A rotary valve with ten stations, 27° apart, reports its position through this disc and one optical fork sensor, which must see each station and also find a home position after power-up. The disc sits on an 8 mm spigot of the valve's coupling and is held by M2 screws on a 12 mm circle at 0°, 125° and 235° from the middle of the row of stations; the beam passes 12 mm from the axis, through a gap 3 mm wide that closes 16 mm from the axis. It turns at 180° a second, either way and without end, and 600 are needed a year.

One sensor gives only light or dark, so home must differ from a station by its width. Each station has a 1 mm slot, which the beam sees for about 5° of turn. Home has a 2.4 mm slot, seen for about 11°, so the controller can tell them apart by counting motor steps.

Ten stations fill 243° and leave a gap of 117°. The home slot lies in the middle of that gap, 58.5° from the nearest station.

The disc is laser-cut from 0.5 mm stainless sheet, which puts slots and screw holes in one setting. Slots run from 11 to 13.8 mm radius, round the beam. The 30 mm outside clears the sensor by 1 mm.

The 8.15 mm bore centres it on the spigot. The three 2.2 mm holes are unevenly spaced, so it cannot be fitted at a wrong angle. Turned over, it still reads correctly, because slots and holes are symmetrical.

CAD program (OpenSCAD, mm):

```openscad
// Valve disc.

$fn = 96;

DISC_D = 30;
DISC_T = 0.5;
DISC_TRACK = [11, 13.8];
PORT_SLOT = 1;
HOME_SLOT = 2.4;
STATION_STEP = 27;
STATIONS = [for (k = [0:9]) STATION_STEP * (k - 4.5)];
COUPLING_SPIGOT = 8;
DISC_SCREW_R = 6;
DISC_SCREW_ANGLES = [90, 215, 325];  // unevenly spaced, so the disc's slots fit one way only
VALVE_DISC_BORE = COUPLING_SPIGOT + 0.15;
CLEAR_M2 = 2.2;

// [angle, width]
VALVE_WINDOWS = concat([for (station = STATIONS) [90 - station, PORT_SLOT]], [[-90, HOME_SLOT]]);

// Angles run clockwise from +y.
module clock(radius, angle) {
    rotate(-angle) translate([0, radius]) children();
}

module disc() {
    linear_extrude(DISC_T)
        difference() {
            circle(d = DISC_D);
            circle(d = VALVE_DISC_BORE);
            for (slot = VALVE_WINDOWS)
                clock((DISC_TRACK[0] + DISC_TRACK[1]) / 2, slot[0])
                    square([slot[1], DISC_TRACK[1] - DISC_TRACK[0]], center = true);
            for (angle = DISC_SCREW_ANGLES)
                clock(DISC_SCREW_R, angle)
                    circle(d = CLEAR_M2);
        }
}

disc();
```
